This piece closes the rear end of a small carrier robot's hull, between its two side walls. Heights are from the floor's underside, distances inboard from the hull's end face.

- The side walls are 344 mm apart inside. Their end profile runs from the floor (34 inboard, height 0) to (0, 33), then straight up to (0, 192.8).
- Above it a deck slopes down outward at 48°. Its underside passes 4 mm clear of the wall's top edge, and 6 mm foam stuck to it must be pressed along the whole width.
- Hand access to the rear bay: an opening of at least 240 x 80, centred at height 112.
- A flat cover of 344 x 146 closes it on a foam seal that needs 20 mm of land. Six M6 screws: the corners of 300 x 120 and the middles of its long sides.
- Load: only the pressure of both seals.
- Damp air, splashes, fertiliser.
- 200 a year.

The side walls fix the outline, so what remains is to close it in one piece and give both seals a flat seat. I cut it from 3 mm aluminium 5052, which stands the damp and welds to the side walls, and bend it twice.

The lower bend turns the sheet in to meet the floor, so there is no separate corner strip. The upper bend makes a 14 mm lip that leans in at the deck's 48°. It lies parallel to the slope and squeezes the foam from 6 to 4 mm over a broad face; a bare sheet edge would cut into it. Both bends also stiffen the wall across its width.

The opening is 260 x 92 with 15 mm corners, which leaves 27 mm of land above and below under the cover. The six holes are 9 mm, for M6 rivet nuts, because 3 mm of aluminium is too thin for a durable M6 thread. The long cut edges are broken by 0.3 mm for the hands that reach in.

The part in CadQuery (millimetres):

```python
"""End wall. The floor's underside lies at z = 95 and the hull's end face at x = 419; +x points outward."""

import math
import cadquery as cq

HULL_T, HULL_R = 3, 4
EAVE_GAP = 4
EAVE_LIP = 14
EDGE_BREAK, SHORT_EDGE = 0.3, 12  # on the outer sheets, whose blanks are too large or thin to tumble and are brushed; the nuts' holes stay sharp
RIVET_NUT_HOLE = {5: 7, 6: 9, 8: 11}
DECK_Z = 386
DECK_X = 340
SLOPE = 48
HULL_X, HULL_Y, FLOOR_Z, CHIN_X, CHIN_Z = 419, 175, 95, 385, 128
WALL_Y = HULL_Y - HULL_T
HATCH_Z, HATCH = 207, (260, 92)
PANEL_PITCH = (300, 120)
BOTH = (-1, 1)


def sin(angle):
    return math.sin(math.radians(angle))


def cos(angle):
    return math.cos(math.radians(angle))


def tan(angle):
    return math.tan(math.radians(angle))


def grid(across, along):
    return [(i * across / 2, j * along / 2) for i in BOTH for j in BOTH]


def border(across, along):
    """The corners of a rectangle, then the middles of its sides: first of those that run across."""
    return grid(across, along) + [(0, s * along / 2) for s in BOTH] + [(s * across / 2, 0) for s in BOTH]


def slope_z(x, below=0):
    """Height of the deck's slope at x, or of a plane that lies so far below its face."""
    return DECK_Z - (abs(x) - DECK_X) * tan(SLOPE) - below / cos(SLOPE)


EAVE_Z = slope_z(HULL_X, HULL_T + EAVE_GAP)
HATCH_SCREWS = border(*PANEL_PITCH)[:6]

lip_x, lip_z = HULL_X - EAVE_LIP * cos(SLOPE), EAVE_Z + EAVE_LIP * sin(SLOPE)
chin_bend = math.degrees(math.atan2(HULL_X - CHIN_X, CHIN_Z - FLOOR_Z))
eave_bend = 90 - SLOPE

# The folded sheet: its outer face from the floor up to the lip, then back down the inner face
wall = (
    cq.Workplane("XZ")
    .polyline([
        (CHIN_X, FLOOR_Z),
        (HULL_X, CHIN_Z),
        (HULL_X, EAVE_Z),
        (lip_x, lip_z),
        (lip_x - HULL_T * sin(SLOPE), lip_z - HULL_T * cos(SLOPE)),
        (HULL_X - HULL_T, EAVE_Z - HULL_T * tan(eave_bend / 2)),
        (HULL_X - HULL_T, CHIN_Z + HULL_T * tan(chin_bend / 2)),
        (CHIN_X - HULL_T * cos(chin_bend), FLOOR_Z + HULL_T * sin(chin_bend)),
    ])
    .close()
    .extrude(WALL_Y, both=True)
)
wall = wall.edges("|Y").edges(">>X[-2]").fillet(HULL_R)
wall = wall.edges("|Y").edges(">X").fillet(HULL_R + HULL_T)

hatch_plane = cq.Workplane("YZ", origin=(HULL_X, 0, HATCH_Z))
wall = wall.cut(hatch_plane.rect(*HATCH).extrude(-HULL_T).edges("|X").fillet(15))

# The brush rounds the edges; they are drawn as chamfers, which run on through the bends
wall = (
    wall.edges()
    .filter(lambda e: e.Length() > SHORT_EDGE)
    .filter(lambda e: e.Length() < 2 * WALL_Y - 1 or e.Center().x < lip_x + 1)  # not the bend lines
    .chamfer(EDGE_BREAK)
)

result = wall.cut(hatch_plane.pushPoints(HATCH_SCREWS).circle(RIVET_NUT_HOLE[6] / 2).extrude(-HULL_T))
```
